- Covers a ring of screws where two links of a robot arm meet, and helps to keep splashes out of the screw holes. Service staff take it off and put it back by hand.
- Seat: a groove round the aluminium link, floor diameter 114 mm, 8 mm wide, 1.5 mm deep. At some seams one flank is only 0.4 mm high, with a running gap beside it.
- Under it: twelve countersunk M4 heads, level with the groove floor, in 7.7 mm countersinks on the groove's centre line.
- The link's skin has a diameter of 117 mm; the band may stand up to 0.5 mm proud of it.
- It must not creep out of the groove while the arm moves; oily hands and splashing water.
- 5,000 a year.

The band has to come off without tools and stay put by itself, so it is an endless ring of NBR, which stands oil, moulded in one piece.

Its bore is 111 mm on a 114 mm groove floor. That 3 mm of stretch, just under 3 %, presses it on the floor, so that the flanks keep it from walking sideways, even the one that is only 0.4 mm high. A 113 mm bore, with 1 mm of stretch, would be too little: a moulded bore of this size strays by about 0.8 mm each way, and 30 degrees of warming take another 0.3 mm, since rubber grows more than aluminium. A band at the wide end would then lie slack, and could climb over the low flank into the running gap. Of the 3 mm, 1.9 mm are left at worst. The width is moulded to the groove's full 8 mm and the stretch takes 0.1 mm of it, so it covers the 7.7 mm countersinks with little to spare.

Unstretched it is 1.75 mm thick and 114.5 mm across the outside. On the link it stands about 0.2 mm proud of the skin, inside the 0.5 mm allowed. The two outer edges are rounded by 0.3 mm. There is no lip or bead, so it can go on either way round.

CAD program (FreeCAD, mm):

```python
"""Large band."""

import FreeCAD as App
import Part
from FreeCAD import Vector

BAND_THICK, BAND_GRIP, BAND_PROUD = 1.5, 1.5, 0.25  # the groove's depth; the stretch, a side, which outlasts moulding scatter and warming; how much thicker than the groove the band is moulded
# of a joint: the radius of the link's skin, and the groove's width
r, band_wide = 58.5, 8  # to hide the M4 heads

bore, outer = r - BAND_THICK - BAND_GRIP, r - BAND_GRIP + BAND_PROUD

band = Part.makeCylinder(outer, band_wide)
rims = [e for e in band.Edges if isinstance(e.Curve, Part.Circle)]
band = band.makeFillet(0.3, rims)

result = band.cut(Part.makeCylinder(bore, band_wide + 2, Vector(0, 0, -1)))
Part.show(result)
```
